Ten small hose pumps for sauces are to be mounted in the narrow service space at the rear of a cooking machine. Design what they are fixed to.

- The space is 616 mm wide between two sheet walls, to which the part can be welded.
- Each pump has a 56 mm square motor at the front and a flange 86 × 64 mm behind it, held by two M4 screws 74 mm apart on a level line. Each weighs 0.8 kg.
- The pump head, on the rear side, is 62 mm across. Hose tails stand up and down from its middle, 88 mm from tip to tip, and take 11 mm hose.
- Every pump has a hose from below and one going up.
- Pumps are changed from the rear only; nobody can reach the front.
- Damp air, leaking sauce now and then.
- Yearly need: 400.

Ten flanges of 86 mm would need 860 mm in one row, so the pumps stand in two rows of five. The rows are 110 mm apart, which leaves 22 mm of height between the tips of their hose tails. Within a row the pitch is 106 mm, and the upper row is shifted by half of that. Each lower pump's hose then rises through the 44 mm gap between two upper heads, or beside the outermost one, and each upper pump's feed comes up the same way.

The panel is flat 2 mm 304, 616 × 230 mm, welded to the walls at both ends. Its load of 8 kg hangs in its own plane, where sheet is stiff. Each motor passes a 58 mm square opening with 1 mm of play a side.

Since the front can't be reached, twenty M4 clinch nuts are pressed into 5.4 mm holes before welding. They must be of the hardened stainless grade for stainless sheet, as ordinary ones are too soft to clinch into 304. A pump then comes off from the rear with two screws.

CAD program (FreeCAD, mm):

```python
"""Pump panel."""

import FreeCAD as App
import Part
from FreeCAD import Vector

WALL = 2
CLINCH = {3: (4.2, 6.3, 1.5), 4: (5.4, 7.9, 2)}  # self-clinching nuts: hole, body and height
BAY_LEFT, BAY_RIGHT = 159, 775
PUMP_Y = 692
PUMP_PANEL_Z = (680, 910)
PUMP_EARS = 37
PUMPS = [(228 + 53 * i, 740 + 110 * (i % 2)) for i in range(10)]


def slab(x0, x1, z0, z1, r):
    """A plate as thick as the panel, with its four corners rounded."""
    box = Part.makeBox(x1 - x0, WALL, z1 - z0, Vector(x0, PUMP_Y - WALL, z0))
    return box.makeFillet(r, [e for e in box.Edges if e.BoundBox.YLength > WALL / 2])


def make_pump_panel():
    panel = slab(BAY_LEFT, BAY_RIGHT, *PUMP_PANEL_Z, 2)
    cuts = [slab(x - 29, x + 29, z - 29, z + 29, 4) for x, z in PUMPS]
    for x, z in PUMPS:
        for way in (-1, 1):
            base = Vector(x + way * PUMP_EARS, PUMP_Y - WALL, z)
            cuts.append(Part.makeCylinder(CLINCH[4][0] / 2, WALL, base, Vector(0, 1, 0)))
    return panel.cut(cuts)


result = make_pump_panel()
Part.show(result)
```
